Each condenser has two arms that carry cooling water between its glass jacket and a screwed hose fitting, so we need 4,000 a year.

Distances run outward from the jacket's axis. At 23.5 the arm is fused to a glass port, 16 mm outside and 11 mm inside. Its rim is at 48.

The fitting is held by a GL14 cap, thread 14 × 2.5 mm. When tight, the cap's thread covers the last 8.4 mm before the rim, and it needs about 2 mm more for retightening. A gasket 11.6 mm across presses on the rim with about 90 N. A spigot with an 8.1 mm bead reaches 2.4 mm into the bore and should be centred by it.

The hose pulls 20 N sideways, 20.6 mm beyond the rim, or 50 N outward. Water is at 0.5 bar; autoclaving is at 121 °C.

The sideways hose pull governs, since glass is weak in tension. The arm is borosilicate 3.3, to fuse to the port, and is worked from tube on the flame lathe.

The neck is 12 mm outside with an 8.5 mm bore, which leaves 0.2 mm round the spigot's bead. Where the neck is narrowest, 34.1 mm from the load, the stress is 20 × 34.1 / 127 = 5.4 MPa, against the 7 MPa I allow. From there it flares to the port's 16 mm, so the section grows with the bending moment. Long curves join the two diameters.

The thread is tooled over the last 10.5 mm, enough for the seated cap and 2.1 mm of retightening, and runs out into the neck. GL14's coarse round form suits hot glass. The rim is flat for the gasket, with edges fire-polished to 0.4 mm, so that the inner one does not cut it.

The part in CadQuery (millimetres):

```python
"""Side arm. GL14 neck with a flared foot and a fire-polished rim."""

import cadquery as cq

POLISH = 0.4  # radius of a fire-polished edge
JACKET_R = 19
WALL = 2
ARM_R = 6
ARM_ROOT_R = 8
PORT_END = 23.5
FLARE_FROM = 25
FLARE_TO = 31.5
ARM_END, ARM_BORE_R, ROOT_WALL = 48, 4.25, 2.5
THREAD_R = 7
THREAD_L = 10.5
PORT_OUTER = [(ARM_ROOT_R, JACKET_R - 2 * WALL), (ARM_ROOT_R, PORT_END)]
PORT_INNER = [(r - ROOT_WALL, z) for r, z in PORT_OUTER]
ARM_OUTER = [PORT_OUTER[-1], (ARM_ROOT_R, FLARE_FROM, 8), (ARM_R, FLARE_TO, 20), (ARM_R, ARM_END - THREAD_L - 1, WALL),
             (THREAD_R, ARM_END - THREAD_L), (THREAD_R, ARM_END, POLISH)]
ARM_INNER = [PORT_INNER[-1], (ARM_ROOT_R - ROOT_WALL, FLARE_FROM, 8), (ARM_BORE_R, FLARE_TO, 20), (ARM_BORE_R, ARM_END, POLISH)]
section = ARM_OUTER + ARM_INNER[::-1]

half = cq.Sketch().polygon([p[:2] for p in section + section[:1]])
for r, z, radius in (p for p in section if len(p) == 3):
    half = half.reset().vertices(cq.selectors.NearestToPointSelector((r, z, 0))).fillet(radius)
half = half.reset()

result = cq.Workplane("XZ").placeSketch(half).revolve(360, (0, 0, 0), (0, 1, 0))
```
